To make each rotor pod of a toy quadcopter look like a bright metal motor, a trim ring is wanted on its flat top, which is 17.8 mm across; with four to an aircraft, that is 1.2 million a year. Heights are from that top, on the rotor axis: a 6 mm bearing tube stands up to 2 mm through the middle, a spinning hub passes at 4.3 mm with a neck of 7.5 mm diameter down to 2.3 mm, and a gear turns 6.7 mm below. Two slots, 2.4 mm wide, lie 5.65 to 7.45 mm from the axis on opposite sides, each with a ledge on its inner side that faces down at 4.4 mm below; the ring must go on by hand and stay on in a crash.

At this volume the ring should cost no screw and no glue, so I mould it in ABS with two snap hooks. ABS also takes a metallised coat well.

A plate 1.1 mm thick lies on the pod, with a hole about 0.1 mm clear of the bearing tube. Its outside is 17.2 mm across and rises as a cone to 2.8 mm, which leaves 1.5 mm under the hub. The middle is dished to make room for the hub's neck, and six low spokes in it suggest a motor's windings.

The hooks are 2 mm wide and 1.2 mm thick. Their barbs point inward by 0.4 mm and catch with 0.1 mm of play. They end 5.9 mm down, 0.8 mm above the gear.

A window in the plate lies over each barb. Steel from the upper half of the tool passes through it and forms the catch, so no slide is needed.

The part in OpenSCAD (millimetres):

```openscad
// Pod cap.

$fn = 96;
eps = 0.01;

PLAY = 0.1;
CAP_R = 8.6;
CAP_TOP_R = 6.5;
CAP_MOUTH_R = 5.7;
CAP_H = 2.8;
CAP_SKIRT = 1.1;
CAP_SPOKES = [4.6, 6];                // radius to the middle of a spoke, count
BEARING_TUBE_D = 6;
HOOK_Y = 5.7;
HOOK_W = 2;
HOOK_T = 1.2;
HOOK_CATCH = -4.4;
HOOK_BARB = 0.4;

tube = BEARING_TUBE_D / 2 + 0.12;
catch = HOOK_CATCH - PLAY;

// toward +y and -y, where the hooks are
module sides() {
    for (a = [0, 180]) rotate([0, 0, a]) children();
}

module hook_windows() {
    sides()
        translate([-HOOK_W / 2 - 0.2, HOOK_Y - 1.1, catch])
            cube([HOOK_W + 0.4, 1.1, 5 - catch]);
}

module shell() {
    rotate_extrude()
        polygon([
            [tube, 0], [CAP_R, 0], [CAP_R - 0.02, CAP_SKIRT],
            [CAP_TOP_R, CAP_H], [CAP_MOUTH_R, CAP_H],
            [CAP_MOUTH_R - 0.1, CAP_SKIRT], [tube, CAP_SKIRT]
        ]);
}

module spokes() {
    for (i = [0 : CAP_SPOKES[1] - 1])
        rotate([0, 0, i * 360 / CAP_SPOKES[1]])
            translate([CAP_SPOKES[0] - 2.8 / 2, -1.1 / 2, CAP_SKIRT - eps])
                cube([2.8, 1.1, 0.7 + eps]);
}

module hooks() {
    sides()
        rotate([90, 0, 90])
            linear_extrude(HOOK_W, center = true)
                polygon([
                    [HOOK_Y, eps], [HOOK_Y, catch],
                    [HOOK_Y - HOOK_BARB, catch], [HOOK_Y - HOOK_BARB, catch - 0.3],
                    [HOOK_Y + 0.2, catch - 1.4], [HOOK_Y + HOOK_T - 0.1, catch - 1.4],
                    [HOOK_Y + HOOK_T, 0], [HOOK_Y + HOOK_T, eps]
                ]);
}

module pod_cap() {
    difference() {
        union() {
            shell();
            spokes();
        }
        hook_windows();
    }
    hooks();
}

pod_cap();
```
